Between a robot's shoulder reducer and its servo motor sits this part, which centres one on the other and closes the grease room. 300 a year, at 0 to 45 °C. Distances run from the rim of the reducer's steel case toward the motor.
- Case: a pilot of 284 mm, 6 high, with an O-ring round it. Sixteen M12 screws on a 304 mm circle, evenly spaced with the first at 11.25°, pass through this part and the case into the turret.
- Inside the pilot the reducer's output end turns, 245 mm across and also up to 6.
- Motor: face at 40, 174 mm square, pilot 114.3, four M12 screws on a 200 mm circle at 45°, O-ring in its face. It weighs 26 kg and hangs out sideways; its shaft carries a gear.
- Grease must be pumped in, and air let out, with the motor in place.

Centring matters most, because the motor's gear runs straight into the reducer. Cast iron grows almost like the steel case. Aluminium would open the 284 mm pilot by about 0.08 mm more at 45 °C.

The shape is a stepped disc: a 336 mm rim for the sixteen screws, and a 268 mm boss up to the motor's face at 40. The rim's spot faces lie at 13. Inside, a recess 244 mm wide and 11 deep leaves 5 mm over the turning output end, except at its very edge, which the pilot's floor at 6.5 clears by only 0.5 mm. The iron above it is 29 thick, enough for blind M12 threads 19 deep, so no grease escapes along the motor's screws.

Two M10 ports go right through, opposite each other at 118 mm radius. They come out beside the square motor, where a grease gun reaches.

It is sand cast, with 3 mm to cut on both faces, and the two pilots are milled from their own sides.

CAD program (FreeCAD, mm):

```python
"""J2 motor flange."""

import math
import FreeCAD as App
import Part
from FreeCAD import Vector

STOCK = 3  # on cast faces that are machined
LEAD = 0.6  # lead-in chamfers
POINT = 0.3  # height of a drill's point, in diameters
PITCH = {10: 1.5, 12: 1.75}
TAP_DRILL = {10: 8.5, 12: 10.2}
CLEAR = {12: 13.5}
UP = Vector(0, 0, 1)


def polar(length, angle):
    return length * math.cos(math.radians(angle)), length * math.sin(math.radians(angle))


def ring(z, radius, angles, start=0):
    """Places on a circle: so many evenly spaced, or at the angles given."""
    angles = [start + 360 * k / angles for k in range(angles)] if isinstance(angles, int) else angles
    return [Vector(*polar(radius, a), z) for a in angles]


def spin(corners):
    """Revolves (radius, z) corners about the z axis."""
    points = [Vector(r, 0, z) for r, z in corners]
    return Part.Face(Part.makePolygon(points + points[:1])).revolve(Vector(0, 0, 0), UP, 360)


def tapped(places, size, depth):
    r, d = size / 2, TAP_DRILL[size]
    full = depth + 2 * PITCH[size]
    hole = spin([(0, -full - POINT * d), (d / 2, -full), (d / 2, -depth), (r, -depth), (r, 0.3), (0, 0.3)])
    return [hole.translated(p) for p in places]


def round_edge(shape, radius, z, fillet):
    """Rounds the circular edge of this radius at this height."""
    edges = [e for e in shape.Edges
             if isinstance(e.Curve, Part.Circle)
             and abs(e.Curve.Radius - radius) < 1e-4 and abs(e.Curve.Center.z - z) < 1e-4]
    return shape.makeFillet(fillet, edges)


# cycloidal reducer RV-320E, ratio 101, 3136 N m
RV_PILOT, RV_CIRCLE, RV_SCREWS = 284, 304, 16

# AC servo motor 4 kW, 22 N m, 200 V, 4000 rpm, with 35 N m brake and absolute encoder
MOTOR_PILOT, MOTOR_CIRCLE, MOTOR_SCREW = 114.3, 200, 12

rim, boss = 336, 268
FLANGE_RIM, FLANGE_HEIGHT, FLANGE_ROOM = 13, 40, 11

# the cast sides have draft, which starts and ends in the machining stock
shoulder = FLANGE_RIM + 2
rim_foot = rim / 2 - 0.6 * STOCK / (shoulder + STOCK)
boss_top = boss / 2 - (FLANGE_HEIGHT - shoulder) / (FLANGE_HEIGHT + STOCK - shoulder)
room = (boss - 24) / 2

flange = spin([
    (RV_PILOT / 2 + LEAD, 0),
    (rim_foot, 0),
    (rim / 2 - 0.6, shoulder),
    (boss / 2, shoulder),
    (boss_top, FLANGE_HEIGHT),
    (MOTOR_PILOT / 2 + LEAD, FLANGE_HEIGHT),
    (MOTOR_PILOT / 2, FLANGE_HEIGHT - LEAD),
    (MOTOR_PILOT / 2, FLANGE_ROOM),
    (room, FLANGE_ROOM),
    (room, 6.5),
    (RV_PILOT / 2, 6.5),
    (RV_PILOT / 2, LEAD),
])
flange = round_edge(flange, rim / 2 - 0.6, shoulder, 2)
flange = round_edge(flange, boss / 2, shoulder, 1.5)
flange = round_edge(flange, room, FLANGE_ROOM, 3)

# case screws, with round faces for their heads
cuts = [Part.makeCylinder(21 / 2, 4, p) for p in ring(FLANGE_RIM, RV_CIRCLE / 2, RV_SCREWS, 11.25)]
cuts += [Part.makeCylinder(CLEAR[12] / 2, FLANGE_RIM + 4, p) for p in ring(-1, RV_CIRCLE / 2, RV_SCREWS, 11.25)]

# motor screws and flange ports
cuts += tapped(ring(FLANGE_HEIGHT, MOTOR_CIRCLE / 2, 4, 45), MOTOR_SCREW, 19)
cuts += tapped(ring(FLANGE_HEIGHT, boss / 2 - 16, (110, 290)), 10, FLANGE_HEIGHT - FLANGE_ROOM + 5)

for cut in cuts:
    flange = flange.cut(cut)

result = flange.removeSplitter()
Part.show(result)
```
